Spray liquid arrives by one hose and must go to the left or right nozzles, each through its own cartridge valve. Design the block that joins them. The origin is on the inlet's axis, midway between two brackets; y is forward, z up.

- Brackets: inner faces at x ±95.5, each with 5.5 holes at z −24 and 14, and an 18 hole on the axis.
- Inlet: G3/8, from the right.
- Valves: upright at x ±58, M16 x 1.5. Below the seating face they need side flow at 22, and a reamed 12 bore for the nose ring at 37. The body ring needs a cone 18.6 wide at the mouth.
- Outlets: G1/4, facing rearward at x ±58.
- Room: moving nozzles pass at y 18.5. The hose elbows stand out 31.2, and a cover lies at y −49.5.

30 bar in use, 45 bar on test; crop-protection mix. 60 a year.

Everything here but the valves' seating face is a hole, so I start from 304 flat bar 60 x 30, sawn 191 mm long, mill its top down to 59 mm, and otherwise only drill, ream and tap. The bar's broad faces stay as they are.

30 mm of depth leaves 3.5 mm to the moving nozzles and 3.3 mm between elbows and cover. Round the 15 mm gallery there is still 7.5 mm of wall, ample at 45 bar.

The gallery is drilled from the inlet's end, 150 mm deep. It crosses the right cavity and stops inside the left one, so it needs no plug.

The valves' top face is at z 22, which puts their side ports level with the gallery. That face is milled, and each cavity drilled, coned, reamed and tapped, in one clamping, so that thread and ring bore share an axis and the valve's hexagon seats squarely over the body ring; a sawn face would tilt it. Cones lead both rings in without cutting them. The outlets lie at z −26.5, below the reamed land, and open straight into the cavity's floor. M5 threads in the ends take the brackets' screws.

CAD program (CadQuery, mm):

```python
"""Manifold."""

import math
import cadquery as cq

SIDES = (-1, 1)  # left, right
G14 = 13.157
G38 = 16.662
SKIN = 1.5
COLUMN_HALF = 103
SPINE_T = 3
SPINE_HALF = COLUMN_HALF - SKIN
STRAP_T = 3
MANIFOLD_D = 30
VALVE_X = 58
GALLERY_D = 15
GALLERY_L = 150
MANIFOLD_LOW, MANIFOLD_TOP, OUTLET_Z, STRAP_SCREW_Z = -37, 22, -26.5, (-24, 14)  # from the gallery
MANIFOLD_HALF = SPINE_HALF - SPINE_T - STRAP_T
INLET_TAP = 14
OUTLET_D = 11.8
OUTLET_TAP = 10
CAVITY_MOUTH = 18.6
CAVITY_TAP = 13
CAVITY_D = 14.5
CAVITY_L = 30.5
LEAD_IN_D = 14
LAND_D = 12
LAND_TO = 41.5


def at(point, z_dir):
    """The place whose z axis is z_dir."""
    return cq.Location(cq.Plane(origin=point, normal=z_dir))


def turned(*corners):
    """Revolves a section of (r, z) corners about z."""
    return cq.Workplane("XZ").polyline(corners).close().revolve(360, (0, 0, 0), (0, 1, 0))


def blind_hole(mouth, way, d, depth, core, core_depth):
    """A thread of diameter d, with its core drilled on to the drill's point."""
    hole = turned((0, 0), (d / 2, 0), (d / 2, depth), (core / 2, depth), (core / 2, core_depth), (0, core_depth + 0.3 * core))
    return hole.val().moved(at(mouth, way))


CONE = math.tan(math.radians(60))  # depth per mm of radius in the cavity's two cones
LEAD_IN_AT = CAVITY_L + 0.3 * (CAVITY_D - LEAD_IN_D)

cone, floor = (CAVITY_MOUTH - 16) / 2 * CONE, MANIFOLD_TOP - OUTLET_Z
# cone for the body ring, M16 x 1.5, lead-in, and the reamed land for the nose ring below the gallery
cavity = turned(
    (0, 0), (CAVITY_MOUTH / 2, 0), (8, cone), (8, CAVITY_TAP), (CAVITY_D / 2, CAVITY_TAP), (CAVITY_D / 2, CAVITY_L), (LEAD_IN_D / 2, LEAD_IN_AT),
    (LAND_D / 2, LEAD_IN_AT + (LEAD_IN_D - LAND_D) / 2 * CONE), (LAND_D / 2, LAND_TO), (OUTLET_D / 2, LAND_TO), (OUTLET_D / 2, floor), (0, floor + 0.3 * OUTLET_D),
)

manifold = (
    cq.Workplane("XY", origin=(0, 0, MANIFOLD_LOW))
    .rect(2 * MANIFOLD_HALF, MANIFOLD_D)
    .extrude(MANIFOLD_TOP - MANIFOLD_LOW)
    .cut(blind_hole((MANIFOLD_HALF, 0, 0), (-1, 0, 0), G38, INLET_TAP, GALLERY_D, GALLERY_L))  # inlet G3/8
)
for s in SIDES:
    manifold = manifold.cut(cavity.val().moved(at((s * VALVE_X, 0, MANIFOLD_TOP), (0, 0, -1))))
    manifold = manifold.cut(
        blind_hole((s * VALVE_X, -MANIFOLD_D / 2, OUTLET_Z), (0, 1, 0), G14, OUTLET_TAP, OUTLET_D, MANIFOLD_D / 2 - 2)  # outlet G1/4
    )
    for z in STRAP_SCREW_Z:
        manifold = manifold.cut(blind_hole((s * MANIFOLD_HALF, 0, z), (-s, 0, 0), 5, 10, 4.2, 13))

result = manifold
```
